In a diesel engine's valve gear, this rod carries the lift of a cam from the lifter up to the rocker; 960 are needed a year, twelve to an engine. Measured from the flat floor of the lifter's pocket, which is 12.3 mm across and 15 mm deep, the centre of the rocker's 10 mm ball stands 448.15 mm up while the valve is shut and sways 0.35 mm to each side, and from 180 to 346 mm up the rod passes through an 18 mm hole in the cylinder head, by which it is also dropped in from above. It moves 8 mm, 900 times a minute, in hot engine oil, under 1.85 kN from the valve springs at full lift and an estimated 4.2 kN when exhaust valves open against cylinder pressure.

The rod must pass on up to 4.2 kN over some 443 mm without buckling, and its ends must not wear.

A solid 14 mm bar buckles at π² x 210,000 x 1,886 / 443² = 20 kN, nearly five times the load, and keeps 2 mm of room all round in the head's 18 mm hole.

The foot is turned down to 12 mm for the lifter's pocket. Its 3 mm corner radius guides it in, since the fitter drops the rod from above and can't see the pocket.

The top has a cup of 6 mm radius for the ball of 5 mm radius. The close curvature cuts the contact pressure to (5/30)^(2/3) = 0.3 of that on a flat end, and the spare millimetre lets the ball sway.

C45 bar is turned at both ends, then the rod is induction-hardened, because both ends rub under load.

The model, in OpenSCAD:

```openscad
// Pushrod.

$fn = 96;

eps = 0.01;

CAM_BASE = 26;
ROCKER_Z = 702;
MODULE = 4;
GEAR_TEETH = 40;
GEAR_PITCH_D = MODULE * GEAR_TEETH;
CAM_ANGLE = 120;

CAM = 1.5 * GEAR_PITCH_D * [cos(CAM_ANGLE), sin(CAM_ANGLE)];
BALL_R = 5;
CUP_R = 6;
BALL_SWAY = 0.35;  // the lash screw's ball swings so far to each side of the pushrod's axis
PUSHROD_SEAT = 20;
PUSHROD_LENGTH = ROCKER_Z - BALL_R - CAM[1] - CAM_BASE - PUSHROD_SEAT;
PUSHROD_D = 14;
PUSHROD_TOP = PUSHROD_LENGTH + 3;
CUP_CENTRE = PUSHROD_LENGTH + BALL_R + sqrt(pow(CUP_R - BALL_R, 2) - pow(BALL_SWAY, 2));

FOOT_R = 6;
FOOT_ROUND = 3;

module rod() {
    rotate_extrude()
        polygon(concat(
            [[0, 0]],
            [for (i = [0 : 24])
                let (a = -90 + i * 90 / 24)
                [FOOT_R - FOOT_ROUND + FOOT_ROUND * cos(a), FOOT_ROUND + FOOT_ROUND * sin(a)]],
            [[FOOT_R, 18], [PUSHROD_D / 2, 20], [PUSHROD_D / 2, PUSHROD_TOP], [0, PUSHROD_TOP]]
        ));
}

difference() {
    rod();
    translate([0, 0, CUP_CENTRE])
        sphere(r = CUP_R);
}
```
